A boat's battery lid is a wide formed shell of ASA, 2 mm thick, latched only at its sides. Along its aft end a foam seal, 3 mm thick and squeezed to 2.1 mm, pushes the crown up with about 200 N. Design the stiffener that goes inside that end, to keep the seal squeezed.

Heights are from the lid's side seam, and y from the centreline. At the stiffener's place, 25 mm ahead of the lid's aft edge, the outside of the lid runs through (157, 75), (197, 67), (254, 61) and (276, 27).

The seal's seat reaches 14 mm forward from the aft edge, and 10 mm above the seam at the sides. The lid drops on from straight above, often a little askew. Battery leads lie below, up to z = −10. Damp air, 100 boats a year with one each.

Depth resists an upward push best, so this is a board on edge under the crown. I rout it from 5 mm ASA plate, which bonds to the lid's inside and moves with it in the heat. Its upper edge follows the shell, with a thin film left for glue.

It is about 550 mm long and 58 mm deep in the middle. Towards the ends its lower edge rises to z = 22. That keeps it 12 mm above the seat's side lips when the lid goes on askew. The corners of the belly are rounded to 20 mm.

Stress is low: 200 N × 550 / 8 over a section modulus of 2,780 mm³ is 5 MPa. Stiffness is the tighter point. On its own the board would bow about 2.7 mm. Bonded on, the lid's skin acts as its upper flange, and the seal's push falls as it opens. The squeeze left at the crown has to be tested.

The part in CadQuery (millimetres):

```python
"""Aft lid rib. x runs aft through its thickness, y to starboard, and z up, square to the crown.
The origin lies on the outside of the lid's crown, 74.6 above the side seam from which the brief measures heights."""

import math
import cadquery as cq

GLUE = 0.1
BEAM, SHOULDER_X, SHOULDER_Y, BOW_FULLNESS = 325, 140, 174, 2.5  # the gunwale in plan, half widths
STEP_X = 840
GUNWALE_Z = 226
BAND_DRAFT = 1.2
SIDE_LINES = [(40, 0.36, 280), (221, 0.34, 334), (350, 0.31, 342), (570, 0.26, 344), (715, 0.21, 346), (840, 0.136, 349), (870, 0.12, 349)]  # x; lean of the foredeck's side; its top
BEVEL_LEAN = 0.65  # of the bevel between side and top
TOP_LINES = [  # x; crown height, half width; its foot y, z; fall of the shoulder
    (40, 292.6, 24, 40, 291.1, 0.02), (218, 346, 78, 94, 344.5, 0.02), (238, 352, 87, 106, 349.8, 0.04), (310, 368, 118, 146, 363, 0.11), (440, 385, 143, 178, 377, 0.13),
    (571, 392, 158, 198, 384, 0.1), (870, 392, 158, 198, 384, 0.1)]
HOOD_RADII = (0, 15, 15, 11, 30, 30)
LID_X1 = TOP_LINES[-2][0]
LID_Z = 317
LID_WALL = 2
SEAT_LIP = (14, 10)
RIB_T = 5
RIB_DEPTH = (45, 60)
RIB_IN = 22


def tan(degrees):
    return math.tan(math.radians(degrees))


LEAN = tan(BAND_DRAFT)


def fair(rows, x):
    """The row at x, on curves that pass through the given rows and never overshoot them."""
    rates = [[(v - u) / (b[0] - a[0]) for u, v in zip(a, b)] for a, b in zip(rows, rows[1:])]
    slopes = [rates[0], *([2 * p * q / (p + q) if p * q > 0 else 0 for p, q in zip(a, b)] for a, b in zip(rates, rates[1:])), rates[-1]]
    k = min(max(sum(row[0] <= x for row in rows) - 1, 0), len(rows) - 2)
    h = rows[k + 1][0] - rows[k][0]
    t = (x - rows[k][0]) / h
    return [(1 + 2 * t) * (1 - t) ** 2 * a + t * (1 - t) ** 2 * h * p + t * t * (3 - 2 * t) * b + t * t * (t - 1) * h * q
            for a, b, p, q in zip(rows[k], rows[k + 1], slopes[k], slopes[k + 1])][1:]


def steps(a, b, count):
    return [a + (b - a) * k / count for k in range(count + 1)]


def gunwale(x):
    """Half width of the decks' skirt at x."""
    run = max(STEP_X - x, 0) / (STEP_X - SHOULDER_X)
    return BEAM - (BEAM - SHOULDER_Y) * run**BOW_FULLNESS


def hood_section(x):
    (lean, top), (crown_z, crown_y, foot_y, foot_z, fall) = fair(SIDE_LINES, x), fair(TOP_LINES, x)
    edge = gunwale(x) - lean * (top - GUNWALE_Z)
    rise = (foot_z - fall * (edge - foot_y) - top) / (1 - fall * BEVEL_LEAN)
    return [(gunwale(x) + 70 * LEAN, GUNWALE_Z - 70), (gunwale(x), GUNWALE_Z), (edge, top), (edge - rise * BEVEL_LEAN, top + rise), (foot_y, foot_z), (crown_y, crown_z)]


def inside(section, x, inset):
    """The half section at x of the surface that lies inset inside the one that section() describes."""
    here, ahead, behind = section(x), section(x - 0.5), section(x + 0.5)
    ring = [(-here[0][0], here[0][1]), *here, (-here[-1][0], here[-1][1])]
    normals = [cq.Vector(b[1] - a[1], a[0] - b[0]).normalized() for a, b in zip(ring, ring[1:])]
    points = []
    for p, a, b, m, n in zip(here, ahead, behind, normals, normals[1:]):
        u, v = (inset * math.hypot(1, way.dot(cq.Vector(b) - cq.Vector(a))) for way in (m, n))
        turn = m.x * n.y - m.y * n.x
        points.append((p[0] - (u * n.y - v * m.y) / turn, p[1] - (v * m.x - u * n.x) / turn))
    return points


def whole(half):
    return [*half, *((-y, z) for y, z in reversed(half))]


def station(section, x, radii, inset=0):
    """The section at x as a wire with round corners."""
    points, arcs = [cq.Vector(x, y, z) for y, z in whole(inside(section, x, inset))], []
    for before, corner, after, radius in zip(points[-1:] + points, points, points[1:] + points[:1], radii + radii[::-1]):
        u, v = (before - corner).normalized(), (after - corner).normalized()
        half, r = u.getAngle(v) / 2, radius and radius + math.copysign(1, u.cross(v).x) * inset
        arcs.append((corner + u * (r / math.tan(half)), corner + (u + v).normalized() * (r / math.sin(half) - r), corner + v * (r / math.tan(half))))
    edges = []
    for arc, following in zip(arcs, arcs[1:] + arcs[:1]):
        if arc[0] != arc[2]:
            edges.append(cq.Edge.makeThreePointArc(*arc))
        edges.append(cq.Edge.makeLine(arc[2], following[0]))
    return cq.Wire.assembleEdges(edges)


def on_nose(x):
    z, rise = fair(TOP_LINES, x)[0], fair(TOP_LINES, x + 0.5)[0] - fair(TOP_LINES, x - 0.5)[0]
    return cq.Plane(origin=(x, 0, z), xDir=(1, 0, rise), normal=(-rise, 0, 1))


def hood(inset):
    """Foredeck and battery lid as one solid, open to both ends and running on below the skirt."""
    return cq.Solid.makeLoft([station(hood_section, x, HOOD_RADII, inset) for x in steps(TOP_LINES[0][0], TOP_LINES[-1][0], 25)])


def slice_at(solid, x):
    """The solid's section square to x, brought back to x = 0."""
    cutter = cq.Face.makePlane(3000, 3000, (x, 0, 0), (1, 0, 0))
    return solid.intersect(cutter).clean().Faces()[0].moved(cq.Location((-x, 0, 0)))


place = on_nose(LID_X1 - RIB_IN - RIB_T)
inset = LID_WALL
depth = RIB_DEPTH[1]
foot_z = LID_Z + SEAT_LIP[1] + 12

shell = hood(inset + 2 * GLUE).moved(cq.Location(place).inverse)
ends = (place.origin.z - foot_z) / place.zDir.z
plan = min([slice_at(shell, x) for x in (0, RIB_T)], key=lambda face: face.Area())
half = plan.BoundingBox().ymax

corners = whole([(0.4 * half, -depth), (0.75 * half, -ends), (BEAM, -ends), (BEAM, 10)])
belly = (
    cq.Sketch()
    .polygon([*corners, corners[0]])
    .vertices(cq.selectors.BoxSelector((-half, -depth - 1, -1), (half, 0, 1)))
    .fillet(20)
)
board = cq.Workplane(obj=cq.Solid.extrudeLinear(plan, cq.Vector(RIB_T, 0, 0))).intersect(
    cq.Workplane("YZ").placeSketch(belly).extrude(RIB_T)
)

result = board
```
